The encoder at the back of a servo motor needs a sealed cover that also carries the feedback socket. Heights are from the cover's rim, which sits on a flat gasket.

The land under the gasket runs from 105 to 130 mm diameter. Four M4 threads lie on a 114 circle, on the diagonals. The encoder is 56 across and reaches 21.7 high; its plug stands out to 35.5 mm radius, between 8 and 15 high, opposite the socket.

The socket's centre is 31 mm from the axis, at 65° from the horizontal. It has a 31 mm square flange parallel to the rim, four M3 screws on a 25 mm square, and a 19 mm O-ring in its own face. A cable grommet under it needs a 16 mm hole in a 3 mm wall.

Coolant mist; IP65. Make 3,000 a year.

A thin shell with bosses and a flat pad is a natural pressure die casting, so I use A380 with 3 mm walls and 2° draft. The die is small and opens along one line.

The cover is 130 mm across and 29 high. Inside that gives 26 mm, or 4.3 mm over the encoder and 1.8 mm under the socket's screw bosses.

The socket gets a 32 mm square pad, 4 mm high, so its O-ring meets one flat face. A recess under the pad brings the wall back to 3 mm for the grommet. The M3 tap drills would break through a 7 mm pad and wall, so each has a 2.5 mm boss inside. The holes stay blind and coolant cannot follow the threads.

The four M4 heads sit deep in sinks, on 3.5 mm of metal just above the gasket. Short screws then do, and their holes stay outside the sealed room.

The model, in CadQuery:

```python
"""Rear cover."""

import math
import cadquery as cq

COVER_D = 130
COVER_H = 29
COVER_R = 10
COVER_WALL = 3
COVER_DRAFT = 2
COVER_PCD = 114
COVER_SINK_D = 8.4
COVER_FOOT = 3.5  # under the screw heads
PAD = 32  # for the feedback socket
PAD_H = 4
PAD_R = 31  # from the axis
PAD_ANGLE = 65
PAD_HOLE = 16
PAD_SCREWS = 25
PAD_RECESS_D = 27.5  # keeps the wall even under the pad
PAD_THREAD_L = 6
PAD_BOSS = (6.6, 2.5)  # inside, so that the threads are blind
SCREWS = {3: (5.5, 2.5, 0.5, 2.5, 3.4), 4: (7, 3, 0.7, 3.3, 4.5), 5: (8.5, 4, 0.8, 4.2, 5.5), 6: (10, 5, 1, 5, 6.6), 8: (13, 6, 1.25, 6.8, 9), 10: (16, 8, 1.5, 8.5, 11)}
CAST_R = 0.8  # inside corners of the die castings
DRILL_POINT = 118


def tan(degrees):
    return math.tan(math.radians(degrees))


def polar(radius, degrees):
    return radius * math.cos(math.radians(degrees)), radius * math.sin(math.radians(degrees))


def circle_of(pcd, count, start=0):
    return [polar(pcd / 2, start + 360 * k / count) for k in range(count)]


COVER_HOLES = circle_of(COVER_PCD, 4, 45)
PAD_HOLES = [(i * PAD_SCREWS / 2, j * PAD_SCREWS / 2) for j in (-1, 1) for i in (-1, 1)]


def pad_plane(z):
    """A workplane on the pad's axis, at height z."""
    x, y = polar(PAD_R, PAD_ANGLE)
    return cq.Workplane(cq.Plane(origin=(x, y, z), xDir=(*polar(1, PAD_ANGLE), 0), normal=(0, 0, 1)))


def at_points(workplane, points, shape):
    return workplane.pushPoints(points).eachpoint(lambda loc: shape.moved(loc), True)


def drill_depth(size, thread):
    """The tap drill's full diameter runs three pitches past the thread."""
    return thread + 3 * SCREWS[size][2]


def tapped_hole(size, thread):
    """A blind tapped hole, from z = 0 into -z."""
    core, depth = SCREWS[size][3] / 2, drill_depth(size, thread)
    return (
        cq.Workplane("XZ")
        .polyline([(0, 0), (size / 2, 0), (size / 2, -thread), (core, -thread), (core, -depth), (0, -depth - core / tan(DRILL_POINT / 2))])
        .close()
        .revolve(360, (0, 0), (0, 1))
        .val()
    )


def cover_outside():
    """The cover as one solid, from its rim on z = 0."""
    pad = (
        pad_plane(COVER_H)
        .placeSketch(cq.Sketch().rect(PAD + 0.4, PAD + 0.4).vertices().fillet(3))
        .extrude(PAD_H, taper=4)
    )
    return (
        cq.Workplane(obj=cq.Solid.makeCone(COVER_D / 2, COVER_D / 2 - COVER_H * tan(COVER_DRAFT), COVER_H))
        .faces(">Z").edges().fillet(COVER_R)
        .union(pad)
        .faces("|Z").faces("<Z[1]")
        .edges().filter(lambda e: e.Length() < COVER_D)
        .fillet(CAST_R)
    )


def cover_plan(radius, reach):
    """The room's plan, with lobes round the cover's four screws, joined to the wall."""
    inside = COVER_D / 2 - COVER_WALL
    lobes = [
        cq.Location((0, 0, 0), (0, 0, 1), 45 + 90 * k) * cq.Location((COVER_PCD / 2 + reach / 2, 0, 0))
        for k in range(4)
    ]
    return (
        cq.Sketch()
        .circle(inside)
        .push(lobes)
        .slot(reach, 2 * radius, mode="s")
        .reset()
        .vertices()
        .filter(lambda v: v.Center().Length > inside - 0.01 and abs(v.Center().y) > 1)
        .fillet(3)
        .reset()
    )


def cover_room():
    """What the core forms."""
    height = COVER_H - COVER_WALL
    dome_r = COVER_D / 2 - COVER_WALL + 0.2
    dome = (
        cq.Workplane(obj=cq.Solid.makeCone(dome_r, dome_r - height * tan(COVER_DRAFT), height))
        .faces(">Z").edges().fillet(COVER_R - COVER_WALL + 0.2)
    )
    room = (
        cq.Workplane()
        .placeSketch(cover_plan(COVER_SINK_D / 2 + 2, 20))
        .extrude(height, taper=COVER_DRAFT)
        .intersect(dome)
    )
    # Bosses for the socket's screws, the recess under its pad, and the encoder cable's hole
    boss = cq.Solid.makeCone(PAD_BOSS[0] / 2, PAD_BOSS[0] / 2 - 0.3, PAD_BOSS[1], cq.Vector(0, 0, 0), cq.Vector(0, 0, -1))
    recess = cq.Solid.makeCone(PAD_RECESS_D / 2, PAD_RECESS_D / 2 - 0.4, PAD_H)
    cable = cq.Solid.makeCone(PAD_HOLE / 2 + 0.3, PAD_HOLE / 2, COVER_WALL)
    return (
        room
        .cut(at_points(pad_plane(height), PAD_HOLES, boss))
        .union(at_points(pad_plane(height), [(0, 0)], recess))
        .edges(">Z").fillet(CAST_R)
        .union(at_points(pad_plane(height + PAD_H), [(0, 0)], cable))
    )


def cover_sinks():
    deep = COVER_H - COVER_FOOT + 1
    sink = (
        cq.Workplane(obj=cq.Solid.makeCone(COVER_SINK_D / 2, COVER_SINK_D / 2 + deep * tan(COVER_DRAFT), deep))
        .faces("<Z").edges().fillet(0.6)
        .val()
    )
    return at_points(cq.Workplane(origin=(0, 0, COVER_FOOT)), COVER_HOLES, sink)


cover = (
    cover_outside()
    .cut(cover_room())
    .cut(cover_sinks())
    .cut(cq.Workplane().pushPoints(COVER_HOLES).circle(SCREWS[4][4] / 2).extrude(COVER_FOOT))
    .cut(at_points(pad_plane(COVER_H + PAD_H), PAD_HOLES, tapped_hole(3, PAD_THREAD_L)))
)

result = cover
```
